- Dust must not creep between a monitor's glass and the steel rim in front of it. This part seals the upper edge, and another of the same the lower: 200,000 a year.
- Gap between rim and glass: 0.7 mm.
- Measured from the screen's centre, the rim's opening ends at 170.5 mm and the glass at 174.5 mm, so the seal must lie between them.
- Two upright seals, from 301.5 to 304.5 mm left and right of centre, end at 171 mm. The corners must close against them.
- The glass is brittle, and pressure should be light and even.
- It is put on the rim before the rim goes on the display, and must stay there by itself.
- Dry indoor air, 15 to 30 C.

Soft foam fills an uneven gap without loading the glass at one point. A strip 1 mm thick is squeezed by 0.3 mm in the 0.7 mm gap, enough to stay in contact if rim or glass is slightly out of flat.

It is 3 mm wide in a band of 4 mm. Laid from 171 to 174 mm, it keeps 0.5 mm from both the rim's opening and the edge of the glass. At 609 mm long it covers the ends of both upright seals, so the corners close with plain butt joints.

One face is self-adhesive and holds the strip on the rim during assembly. The outline is a bare rectangle, cut on a steel-rule die. Straight strips nest side by side in the sheet, where a closed ring would throw away nearly all of it.

The part in OpenSCAD (millimetres):

```openscad
// Gasket, drawn about its own middle, which lies 172.5 mm above or below the screen's centre.
//
// The face at z = 0 sticks to the rim.

$fn = 96;

GASKET_L = 609;
GASKET_W = 3;
GASKET_T = 1;

translate([-GASKET_L / 2, -GASKET_W / 2, 0])
    cube([GASKET_L, GASKET_W, GASKET_T]);
```
